- Lies loose under the head of a captive steel nut and lets it turn without scraping the nickel-plated seat.
- Nut: 5.7 mm shank, flat head 8.6 mm across.
- Seat: aluminium or brass with a 6 mm hole. On the aluminium seats the frame's edge is 4.5 mm from the axis.
- Load: up to 650 N for years at processor-heatsink temperature, tightened with 1.36 N m.
- Every millimetre of thickness lengthens the nut.
- 200,000 a year, four per heatsink.

A plastic ring spares the plating, but it must not creep away under a constant spring load. The flat of the head presses on a ring between about 6 and 8.2 mm, or 24 mm², so 650 N makes roughly 27 MPa. That is a lot for plain nylon in the warm, so I take PA6 with 30% glass. Its settling over the years is still to be tested.

The outside matches the head at 8.6 mm, which uses the whole bearing face and, when centred, stays 0.2 mm inside the frame's edge. The 6 mm bore equals the seat's hole, so the washer doesn't reduce the nut's sideways play. One millimetre of thickness moulds evenly and costs little nut length.

It is injection-moulded in many cavities and gated at the rim, which keeps the gate mark off both bearing faces.

CAD program (CadQuery, mm):

```python
"""Washer."""

import cadquery as cq

HEAD_D = 8.6
WASHER_BORE, WASHER_T = 6, 1

washer = (
    cq.Workplane("XY")
    .circle(HEAD_D / 2)
    .circle(WASHER_BORE / 2)
    .extrude(WASHER_T)
)

result = washer
```
